Under the front and the rear of a machine guard runs a horizontal rail that ties the guard's uprights together; ten are needed a year, all alike. Measured from the guard's left outer face, 45 mm square corner posts stand on it at 22.5 and 1,057.5 mm, and at the front two 45 mm mullions at 382.5 and 817.5. Side rails, also 45 mm square, butt against its inner face at 22.5 and 1,057.5; all these neighbours have an M8 thread in the middle of the end that meets the rail. 8 mm panes enter its top and underside, 4 mm plastic caps with a peg for a 6.8 mm hole close its ends, and the whole must be 1,080 mm long. A 9 kg door hangs on a post, its centre 460 mm out: 41 N m at the foot. Indoors; control brackets bolt to the front face.

Everything that meets this rail comes with a threaded end, so the rail needs slots for screw heads and a way in for the key. A 45 mm slotted profile in 6063-T6 gives both, and its slots also hold the panes. It is sawn to 1,080 - 2 × 4 = 1,072 mm, which leaves room for the caps. Their pegs fit the profile's 6.8 mm core, so the ends stay untapped.

The rail slides along over the screw heads. Then each screw is tightened through a 7 mm key hole: four upright ones, 18.5, 378.5, 813.5 and 1,053.5 mm from the left end, and two across at 18.5 and 1,053.5 for the side rails. At the rear the two middle holes go unused, which costs less than a second part number. A door swung outward tips its post over the rail's sawn end, 18.5 mm from the screw; the plastic cap beyond it isn't counted on. If one post's foot took the whole 41 N m, its screw would pull with 41/0.0185 = 2.2 kN.

The model, in CadQuery:

```python
"""Ring rail, along z from its sawn left end, which lies 4 mm inside the guard's left outer face; +y is up, and +x points to the rear."""

import cadquery as cq

TAP_DRILL = {3: 2.5, 4: 3.3, 5: 4.2, 6: 5, 8: 6.8, 10: 8.5, 12: 10.2}
GRID = 45
HALF = GRID / 2
SLOT_W, SLOT_LIP, SLOT_DEEP = 8.2, 4.5, 14
SLOT_ROOM, SLOT_SHOULDER, SLOT_FLOOR = 22, 9.6, 13.6
PROFILE_R, PROFILE_WALL, CORNER_VOID = 3, 2, 7.2
END_THREAD = 8
KEY_HOLE = 7  # lets the hexagon key reach an end screw
CAP_T = 4
WIDTH = 1080
MULLION_X = (382.5, 817.5)


def slot_outline(face):
    """One T-slot that opens toward +y in the face at y = face."""
    half = [(SLOT_W / 2, face + 1), (SLOT_W / 2, face - SLOT_LIP), (SLOT_ROOM / 2, face - SLOT_LIP), (SLOT_ROOM / 2, face - SLOT_SHOULDER), (SLOT_FLOOR / 2, face - SLOT_DEEP)]
    return [(-x, y) for x, y in half] + half[::-1]


def profile(length, across=(), upright=()):
    """A 45 x 45 length along z. across, upright: key holes along x and y."""
    bar = cq.Workplane("XY").rect(GRID, GRID).extrude(length).edges("|Z").fillet(PROFILE_R)

    slot = cq.Workplane("XY").polyline(slot_outline(HALF)).close().extrude(length)
    for angle in (0, 90, 180, 270):
        bar = bar.cut(slot.rotate((0, 0, 0), (0, 0, 1), angle))

    corner = GRID - 2 * PROFILE_WALL - CORNER_VOID
    bar = bar.cut(cq.Workplane("XY").rarray(corner, corner, 2, 2).rect(CORNER_VOID, CORNER_VOID).extrude(length))
    bar = bar.cut(cq.Workplane("XY").circle(TAP_DRILL[END_THREAD] / 2).extrude(length))

    for plane, places in (("YZ", across), ("XZ", upright)):
        for z in places:
            bar = bar.cut(cq.Workplane(plane).workplane(offset=-HALF).center(0, z).circle(KEY_HOLE / 2).extrude(GRID))
    return bar


ends = [HALF - CAP_T, WIDTH - HALF - CAP_T]

result = profile(WIDTH - 2 * CAP_T, across=ends, upright=ends + [x - CAP_T for x in MULLION_X])
```
